Job: close one end of an oil-filled battery case for an underwater vehicle.

The case is a U folded from 6 mm ABS sheet. Measure from the middle of its underside. The legs stand 138 mm apart inside, the floor's upper face is at 6 mm, and the inside bends have a 10 mm radius. A machined rim comes down on top with its underside at 193 mm. It must rest on your piece, since the folded legs vary in height. The outer face is flush with the end of the U.

All joints are bonded with methacrylate, which wants about 0.3 mm beside the legs. Oil inside may stand up to 35 kPa above the sea, where a relief valve opens. The sea's own pressure acts on both sides alike.

Make 120 a year.

This wall sees 35 kPa at most, because the sea presses on both sides. Plastic is therefore enough, and I choose ABS: it bonds to the case with the same adhesive and grows with it in the sun.

The plate is 8 mm thick. Taken as simply supported, its stress is about 0.45 x 0.035 x 137² / 8² = 4.6 MPa, roughly a tenth of what ABS bears.

The outline is routed from plate in one set-up. It is 137.4 mm wide, which leaves 0.3 mm for the bond on each side, and its lower corners have the bend's 10 mm radius. The top edge lies at 193 mm. Since it is machined, it sets the height of the rim, and the folded sheet doesn't have to.

There are no holes or grooves, so nothing can leak except the bond line, which the empty case's leak test covers.

The model, in OpenSCAD:

```openscad
// End wall, drawn flat: x across the case from its middle, y up from its underside, the outer face on z = 0.

$fn = 96;

PACK_W = 150;
CASE_H = 211;
CASE_T = 6;
CASE_BEND = 10;
END_T = 8;
BOND_LINE = 0.3;
RIM_T = 11;
RIM_SPIGOT = 7;
WALL_TOP = CASE_H - RIM_T - RIM_SPIGOT;

CASE_INNER = PACK_W / 2 - CASE_T;
thickness = END_T;

half = CASE_INNER - BOND_LINE;
bend_y = CASE_T + 0.05 + CASE_BEND;

module outline() {
    hull() {
        for (side = [-1, 1])
            translate([side * (half - CASE_BEND), bend_y])
                circle(r = CASE_BEND);
        translate([-half, bend_y])
            square([2 * half, WALL_TOP - bend_y]);
    }
}

translate([0, 0, -thickness])
    linear_extrude(height = thickness)
        outline();
```
